- Shields three motor leads on top of a quadcopter's arm from the propeller and from branches.
- Leads: 1.3 mm thick, side by side, 4.1 mm wide in all, lying on the arm.
- Arm: flat on top, 8.8 mm wide at its waist and wider toward the body. Measured from the motor axis, the leads' own stiff sleeve ends at 20 mm and they turn off round a post near 56 mm.
- The propeller's seat is 13.3 mm above the arm's top.
- Held by 2.5 mm cable ties round arm and cover, which get cut and renewed at each repair.
- Four per craft: 1,200 a year.

The cover is a plain channel turned upside down over the leads, with the same section all along. Nothing needs to clip, since the ties hold it.

It is 8.8 mm wide, flush with the arm's waist, so a tie runs straight from one to the other. Walls of 1.2 mm leave 6.4 × 3.0 mm inside, enough for the three leads with room to lay them in. It is 4.2 mm high and stays 9 mm below the propeller's seat.

The shoulders slope at 45 degrees and their corners are rounded, so a tie pulls down evenly and does not bear on a sharp edge. The slope also helps the printer: standing on its two edges in PETG, the cover leaves only a 3.6 mm flat to bridge inside.

Its length of 29.5 mm starts 1.5 mm clear of the sleeve and stops before the leads turn off.

CAD program (CadQuery, mm):

```python
"""Wire cover."""

import cadquery as cq

ARM_WAIST = 4.4
COVER_FROM, COVER_TO, COVER_H, COVER_TOP, COVER_WALL = -51, -21.5, 4.2, 4.6, 1.2


def both_x(half):
    return half + [(-x, y) for x, y in reversed(half)]


COVER_EAVE = COVER_H - ARM_WAIST + COVER_TOP / 2
COVER_SECTION = [(ARM_WAIST, 0), (ARM_WAIST, COVER_EAVE), (COVER_TOP / 2, COVER_H)]

inside, high = ARM_WAIST - COVER_WALL, COVER_H - COVER_WALL
channel = (
    cq.Workplane("YZ", origin=(COVER_FROM, 0, 0))
    .polyline(both_x([(inside, 0), (inside, high - 1.4), (inside - 1.4, high)]))
    .close()
    .extrude(COVER_TO - COVER_FROM)
)
cover = (
    cq.Workplane("YZ", origin=(COVER_FROM, 0, 0))
    .polyline(both_x(COVER_SECTION))
    .close()
    .extrude(COVER_TO - COVER_FROM)
    .edges("|X")
    .edges("not <Z")
    .fillet(0.8)
    .cut(channel)
)

result = cover
```
